- Two of these root the aluminium mast of a load carrier in its steel platform frame.
- Datum: the rear face and the top of the frame's rear tube, a 30 x 30 x 3 steel section.
- The hollow mast upright starts 1 above the tube's top. Its cavity is 19 wide, and runs from 45 behind the tube's face to 1 in front of it.
- Through the upright go two M8 bolts, crosswise, 22 behind the tube's face and 21 and 49 above its top. One M5 screw enters from behind, 34 above.
- A sliding inner mast comes down in the same cavity and must come to rest 144 above the tube's top.
- Worst load: an operator pulls with 300 N, fore or aft, 1,480 above the tube's top. Two uprights share it.
- No rattle is accepted at the handle. Outdoor use; 1,200 a year.

A solid bar does three jobs here: weld foot, spigot and end stop. I saw it from 18 x 45 flat bar, 174 long, in S355. The lowest 30 mm is welded to the tube's rear face; the upper 143 goes inside the upright.

Bending is 300 x 1,480 / 2 = 222 N m. On 18 x 45²/6 = 6,075 mm³ that makes 37 MPa, so the bar is stiff rather than highly stressed.

The bar has 0.5 of room on each side and 1 in front, which lets the upright go on after welding. Its rear face bears on the cavity's rear wall. Two M5 screws, tapped 10 deep in that face, 34 and 120 above the tube's top, draw the two together and take out the rattle. The bolt holes are 8.5, so the bolts don't fight that contact.

Under the worst pull the lower screw alone is not enough. Pulled aft, the upright tips about its lower end, only 33 below that screw: 222 N m / 33 mm is 6.7 kN, too much for an M5 head on the upright's 2 mm aluminium wall. The M8 bolts are no sure help, for they have 0.5 of slack in their holes and must bend that thin wall across the side room before they grip. The upper screw sits 119 above that end, so an aft pull asks only 222 N m / 119 mm = 1.9 kN of it. A forward pull tips the upright about the bar's top, 110 above the lower screw, and asks 150 N x 1,336 / 110 = 1.8 kN of that one. Tightened to 4 N m, each screw clamps with about 4 N m / (0.2 x 5 mm) = 4 kN, so the wall stays on the bar.

The brief has only the lower screw. I ask the upright's designer for a second 5.5 hole in the rear wall, 120 above the tube's top, and one more M5 x 10 screw for each upright.

The sawn top is the stop for the inner mast.

The part in build123d (millimetres):

```python
"""Mast stub. The origin is the bar's middle, 22.5 behind the tube's rear face and 57 above its top; y points forward, z up.
The constants are places on the carrier, where that face lies at y = 45 and that top at z = 156."""

from build123d import *

FRAME = (30, 30, 2)
FRAME_Z = 141
FRAME_Y = (45, 720, 910)
MAST_Y = 23
STUB = (18, 45)
STUB_TOP = 300
FOOT_BOLT_Z, FOOT_SCREW_Z = (177, 205), (190, 276)  # the upper screw holds the upright when the mast is pulled aft, the lower one when it is pulled forward
PITCH = {3: 0.5, 4: 0.7, 5: 0.8, 6: 1, 8: 1.25, 10: 1.5, 12: 1}  # M12 is fine
HIGH = (Align.CENTER, Align.CENTER, Align.MAX)
X, Y, Z = Vector(1, 0, 0), Vector(0, 1, 0), Vector(0, 0, 1)


def at(x, y, z, way=Z, flat=None):
    """A place whose z axis points that way."""
    return Location(Plane((x, y, z), x_dir=flat, z_dir=way))


def turned(*profile):
    """A round body about z from its half section, (radius, z) by (radius, z)."""
    with BuildPart() as body:
        with BuildSketch(Plane.XZ):
            Polygon(*profile, align=None)
        revolve(axis=Axis.Z)
    return body.part


def drill(d, depth, *places):
    """Plain holes, each down from its place."""
    with Locations(*places):
        Cylinder(d / 2, depth, align=HIGH, mode=Mode.SUBTRACT)


def tap(d, depth, *places):
    """Blind threads, with the core hole three pitches deeper."""
    core, floor = (d - PITCH[d]) / 2, depth + 3 * PITCH[d]
    cutter = turned((0, 0), (0, -floor - 0.6 * core), (core, -floor), (core, -depth), (d / 2, -depth), (d / 2, 0))
    with Locations(*places):
        add(cutter, mode=Mode.SUBTRACT)


def span(ends):
    return ends[1] - ends[0]


def middle(ends):
    return (ends[0] + ends[1]) / 2


STUB_Z, STUB_Y = (FRAME_Z - FRAME[1] / 2, STUB_TOP), FRAME_Y[0] - STUB[1] / 2  # it bears on the upright's rear wall, and has room on the other three sides

with BuildPart() as bar:
    with BuildSketch():
        RectangleRounded(*STUB, 1)
    extrude(amount=span(STUB_Z) / 2, both=True)
    drill(8.5, STUB[0], *[at(STUB[0] / 2, MAST_Y - STUB_Y, z - middle(STUB_Z), X) for z in FOOT_BOLT_Z])
    tap(5, 10, *[at(0, -STUB[1] / 2, z - middle(STUB_Z), -Y) for z in FOOT_SCREW_Z])

result = bar.part
```
